Six leads of 5 mm run forward under the floor of a small electric vehicle, and need something to lie on and be tied to wherever they pass a cross tube. The cross tubes are 40 mm square, of mild steel, and run across the vehicle. Take a tube's underside as the datum. The leads' centres lie 9 mm below it, at 120, 112, 100, 92, 84 and 76 mm left of the vehicle's middle. Another lead crosses lower down, so stay within 35 mm of the tube. The load is only the leads' weight and the shaking of the road, but nothing may chafe them. The place is open to spray from the wheels. There are three such crossings in a vehicle, so 300 a year.

The leads span 49 mm over their outsides, and need a floor under them and a wall at each side. A U that hangs from the tube gives all three in one piece. I make it from 2 mm S235, laser-cut and bent twice, because mild steel can be welded straight to the tube and coated with the frame.

Inside it is 64 mm wide, which leaves several millimetres beside the outer leads for ties. It is 14 mm deep, so the leads run 2.5 mm clear of the floor until they are tied down. The overall height is 16 mm, well inside the 35 allowed. A length of 20 mm is half the tube's width: enough for a tie, with room for the weld on the tube's flat. The inside radius equals the thickness, and turns a round corner toward the leads. Left square, as the laser leaves them, the floor's two end edges would chafe the leads, which the ties pull down those 2.5 mm on to them, and the ties themselves. So I have both long edges of the blank rounded to 0.5 mm, above and below, before it is bent, welded on and coated. The rounding runs on through the bends and up the walls. There are no holes, since a tie goes round the whole floor.

CAD program (build123d, mm):

```python
"""Cable bridge."""

from functools import cache
from math import acos, cos, radians, sin, tan
from build123d import *

SIDES = (1, -1)  # right and left, or front and rear
TUBE_T = 2
BRIDGE_SIZE = (64, 20, 14)
BRIDGE_EDGE_R = 0.5  # on the edges that the leads and their ties bend over
X = Vector(1, 0, 0)
Z = Vector(0, 0, 1)


def block(x, y, z, mode=Mode.ADD):
    add(Solid.make_box(abs(x[1] - x[0]), abs(y[1] - y[0]), abs(z[1] - z[0]), Plane((min(x), min(y), min(z)))), mode=mode)


def outline(points, plane=Plane.XY):
    """A polygon as a face; a third number rounds its corner."""
    turns = []
    for k, p in enumerate(points):
        here = Vector(p[:2])
        a, b = ((Vector(q[:2]) - here).normalized() for q in (points[k - 1], points[(k + 1) % len(points)]))
        r, half = sum(p[2:]), acos(max(a.dot(b), -1)) / 2
        turns.append((here + a * r / tan(half), here + (a + b).normalized() * (r / sin(half) - r), here + b * r / tan(half)) if r else (here,))
    edges = [Edge.make_three_point_arc(*turn) for turn in turns if len(turn) == 3]
    edges += [Edge.make_line(a[-1], b[0]) for a, b in zip(turns, turns[1:] + turns[:1]) if (a[-1] - b[0]).length > 1e-6]
    face = Face(Wire(edges))
    return plane * (face if face.normal_at().Z > 0 else -face)


def flange(middle, out, width, t, r, angle=90, leg=0, up=Z, shape=None):
    """Bends a flange on to a sheet. middle: the middle of the edge, on the face that it folds toward (up); r: the inside radius;
    leg: its flat length, or shape: its outline. Gives the flange's inner face as a plane whose y runs away from the bend."""
    middle, out, up = Vector(middle), Vector(out), Vector(up)
    along = out.cross(up)
    axis = Axis(middle + up * r, along)
    edge = Face(Wire.make_polygon([middle + along * a * width / 2 - up * b * t for a, b in ((1, 0), (1, 1), (-1, 1), (-1, 0))]))
    c, s = cos(radians(angle)), sin(radians(angle))
    plane = Plane(middle + out * r * s + up * r * (1 - c), x_dir=along, z_dir=up * c - out * s)
    flat = outline(shape or [(-width / 2, 0), (width / 2, 0), (width / 2, leg), (-width / 2, leg)], plane)
    add([Solid.revolve(edge, angle, axis), Solid.extrude(flat, plane.z_dir * -t)])
    return plane


@cache
def make_cable_bridge():
    """A U on its back; the origin is under its floor."""
    (width, length, depth), t = BRIDGE_SIZE, TUBE_T
    with BuildPart() as bridge:
        block((t - width / 2, width / 2 - t), (-length / 2, length / 2), (0, t))
        for s in SIDES:
            flange((s * (width / 2 - t), 0, t), s * X, length, t, t, leg=depth - t)
        # the floor's end edges, above and below; the rounding follows them through the bends and up the walls
        fillet(bridge.edges().filter_by(Axis.X).sort_by(SortBy.LENGTH)[-4:], BRIDGE_EDGE_R)
    return bridge.part


result = make_cable_bridge()
```
